A drone's motor pod is made of two shells that meet at a level seam, and this piece ties them together on one side; 480 are needed a year, outdoors. Take its centre on the seam as datum: the pod's side is 137.6 mm high there and runs 60 mm one way and 53 mm the other to its corners. Behind the 3 mm wall sits a speed controller with M4 threads, 10 deep, at 35 mm left and right, 33 above and below the seam, and one more thread in the middle of each row, one of which earths its case. The two motors turn against each other with up to 45 N m, which puts about 310 N of shear along the seam on each side of the pod.

The controller's threads already lie on both sides of the seam, so one flat plate under their screw heads can tie the shells without holes of its own in the pod. Four screws share the shear: two in each shell, 155 N apiece along the seam. The two rows lie 66 mm apart, so the shear also tries to turn the plate, with 20.5 N m; the screws, 70 mm apart in each row, hold it with another 146 N apiece across the seam, which makes 213 N in all. In a 2 mm plate that is 27 MPa of bearing stress, so 5052 sheet is enough.

The plate is laser-cut, 104 × 126 with 5 mm corners, and covers the seam along nearly the whole side while staying inside the pod's height. It has five 4.5 mm holes: four at the corners of a 70 × 66 pattern, and the fifth in the middle of one row for the earth screw. An M4 × 12 passes 2 mm of plate and 3 mm of wall and still has 7 mm in the controller.

Plate and pod are anodised, which insulates, and the earth screw reaches the pod only through its head and the plate; with the coating left on there, it couldn't be relied on to earth the case. So both faces of the plate are masked 12 mm across round its hole before anodising, which leaves bare metal under the whole of the 7.6 mm screw head. The pod's designer is asked to mask the outside of the wall round the same hole, also 12 mm across. The bare spots are greased against the weather when the plate goes on.

CAD program (build123d, mm):

```python
"""Pod side plate."""

from build123d import *

SIDE_PLATE, SIDE_PLATE_T, SIDE_PLATE_R = (104, 126), 2, 5
ESC_HOLES = (70, 66)
CLEAR = {3: 3.4, 4: 4.5, 5: 5.5, 6: 6.6, 8: 9, 10: 11, 12: 12.5}
CUT = Mode.SUBTRACT
ESC_SCREWS = [(n * ESC_HOLES[0] / 2, ESC_HOLES[1] / 2) for n in (-1, 1, 0)]  # one row; the middle one earths the case, so both faces are masked 12 across round it before anodising

with BuildPart() as plate:
    with BuildSketch():
        RectangleRounded(*SIDE_PLATE, SIDE_PLATE_R)
        with Locations(*ESC_SCREWS, *[(x, -h) for x, h in ESC_SCREWS[:2]]):
            Circle(CLEAR[4] / 2, mode=CUT)
    extrude(amount=SIDE_PLATE_T)

result = plate.part
```
